This is the outer front and side wall of a benchtop lab instrument's base. Datum: bench level under the middle of the footprint; x right, y back, z up.

- Welds to a deck with its top at z 242, front edge at y -288, sides at x ±403.7 and front corners cut by about 24.
- Front foot line at y -340; outside at x ±405, flush with a rear housing that starts at y 118. On the left the housing is recessed below z 324 and starts at y 175.
- Leaves a rack bay open to the front: walls at x -123 and 353, floor at z 102.2. Deck lips widen the bay by 17 a side between z 232 and 242.
- Screws from below to two M4 standoffs at (±247, -319), ends at z 16.2. They hang from the chassis, a pan that the shell goes over: underside at z 22.3, front at y -332, sides at x ±403.
- Takes an M22 stop button on the left at y -215, z 190.
- Clears two 17 mm hose unions sticking out on the right at y -90 and -8, z 54. The shell is lowered 22 mm forward of its place, then slid back.
- Solvent splashes; 200 a year.

The skin is welded to its neighbours and must look like one shell, so it is 1.21 mm DC01 steel, laser cut, folded, and powder coated after welding. The deck's edge and the foot line set the front's lean at 12.5 degrees. One strip makes both sides and the front; two bends at each corner form the 24 mm chamfer, so no corner needs a seam.

The bay opening starts at z 104, which leaves a lip of 1.8 mm over the bay floor. Its top flares with the deck's lips.

Below, the front folds back into a flange 670 wide that lies against the standoffs, with two 4.5 mm holes. The screws are then out of sight.

The right side has a notch open at the bottom, from y -133 to 26 and up to z 66. Its rear edge lies 25.5 mm behind the last union, more than the 22 mm that the shell slides. A 22.3 mm hole takes the stop button.

The model, in build123d:

```python
"""Base skin."""

import math
from build123d import *

UP = (0, 0, 1)
DOWN = (0, 0, -1)
LEFT = (-1, 0, 0)
RIGHT = (1, 0, 0)
AFT = (0, 1, 0)
CUT = Mode.SUBTRACT
T = 1.21
CHASSIS_T = 1.9
BEND_R = 1.6
CLEAR = {2.5: 2.9, 3: 3.4, 4: 4.5, 5: 5.5, 6: 6.6, 8: 9}
HALF = 405
FRONT = -340
SKIRT, DECK, LEAN = 15, 242, 12.5
SLOPE = math.tan(math.radians(LEAN))
CORNER = 24
BASE_BACK = 117
BAY_X = (-123, 353)
SILL = 104
BEVEL_W, BEVEL_ANGLE = 17, 30
BEVEL_H = BEVEL_W * math.tan(math.radians(BEVEL_ANGLE))
WASTE_NOTCH = (-133, 26)
SKIRT_SCREWS, SKIRT_FLANGE = [(-247, -319), (247, -319)], 670
STOP = (-215, 190)  # on the left wall, beside the front
CHASSIS_TOP = SKIRT + T + 8
CHASSIS_Z = CHASSIS_TOP - CHASSIS_T
INNER = HALF - T


def both(size, middle=0):
    return middle - size / 2, middle + size / 2


def level(points, z):
    return [(x, y, z) for x, y in points]


def on(point, normal):
    return Location(Plane(point, z_dir=normal))


def block(x, y, z, mode=Mode.ADD):
    with Locations((min(x), min(y), min(z))):
        Box(*(abs(b - a) for a, b in (x, y, z)), align=Align.MIN, mode=mode)


def prism(axis, corners, span, mode=Mode.ADD):
    """An outline in (y, z), (x, z) or (x, y), extruded along x, y or z. A corner's third number is its radius."""
    plane, way = {"x": (Plane.YZ, RIGHT), "y": (Plane.XZ, AFT), "z": (Plane.XY, UP)}[axis] if isinstance(axis, str) else (axis, axis.z_dir)
    with BuildSketch(Plane(plane.origin + Vector(way) * span[0], plane.x_dir, plane.z_dir)) as outline:
        Polygon(*(c[:2] for c in corners), align=None)
        for u, v, r in (c for c in corners if len(c) == 3 and c[2]):
            fillet(outline.vertices().sort_by_distance((u, v, 0))[0], r)
    extrude(outline.sketch, span[1] - span[0], dir=way, mode=mode)


def folded(axis, corners, span, t=T, r=BEND_R):
    """A bent strip of sheet. The corners trace one face, and the metal lies to their left."""
    points = [Vector(*c) for c in corners]
    lefts = [Vector(UP).cross(b - a).normalized() for a, b in zip(points, points[1:])]
    near, far = [], []
    for point, before, after in zip(points, lefts[:1] + lefts, lefts + lefts[-1:]):
        turn = before.cross(after).Z
        other = point + (before + after) * (t / (1 + before.dot(after)))
        radii = (0, 0) if abs(turn) < 1e-6 else (r + t, r) if turn > 0 else (r, r + t)
        near.append((point.X, point.Y, radii[0]))
        far.append((other.X, other.Y, radii[1]))
    prism(axis, near + far[::-1], span)


def drill(points, normal, d, depth):
    """Holes into the face that looks along normal."""
    with Locations(*(on(p, normal) for p in points)):
        Cylinder(d / 2, depth, align=(Align.CENTER, Align.CENTER, Align.MAX), mode=CUT)


def face_y(z):
    """The leaning front of the base at a height."""
    return FRONT + (z - SKIRT) * SLOPE


lean = Plane((0, FRONT, SKIRT)).rotated((-LEAN, 0, 0))
bevel = [(BAY_X[1], DECK - BEVEL_H), (BAY_X[1] + BEVEL_W, DECK), (BAY_X[0] - BEVEL_W, DECK), (BAY_X[0], DECK - BEVEL_H)]
with BuildPart() as skin:
    folded(lean, [(-HALF, 520), (-HALF, CORNER), (CORNER - HALF, 0), (HALF - CORNER, 0), (HALF, CORNER), (HALF, 520)], (-20, 360))
    block(both(2 * HALF + 2), (FRONT - 1, BASE_BACK), (SKIRT, DECK), Mode.INTERSECT)
    prism("y", [(BAY_X[0], SILL, 8), (BAY_X[1], SILL, 8), *bevel], (FRONT, face_y(DECK) + 10), CUT)
    notch = [(WASTE_NOTCH[0], SKIRT), (WASTE_NOTCH[0], 66, 5), (WASTE_NOTCH[1], 66, 5), (WASTE_NOTCH[1], CHASSIS_Z - T), (BASE_BACK, CHASSIS_Z - T), (BASE_BACK, SKIRT)]
    prism("x", notch, (INNER - 1, HALF), CUT)
    drill([(-HALF, *STOP)], LEFT, 22.3, T)
    block(both(SKIRT_FLANGE + 3), (FRONT - 1, FRONT + 5), (SKIRT, SKIRT + 5), CUT)
    folded("x", [(face_y(SKIRT + 10), SKIRT + 10), (FRONT, SKIRT), (SKIRT_SCREWS[0][1] + 8, SKIRT)], both(SKIRT_FLANGE))  # reaches under the chassis
    drill(level(SKIRT_SCREWS, SKIRT), DOWN, CLEAR[4], T)

result = skin.part
```
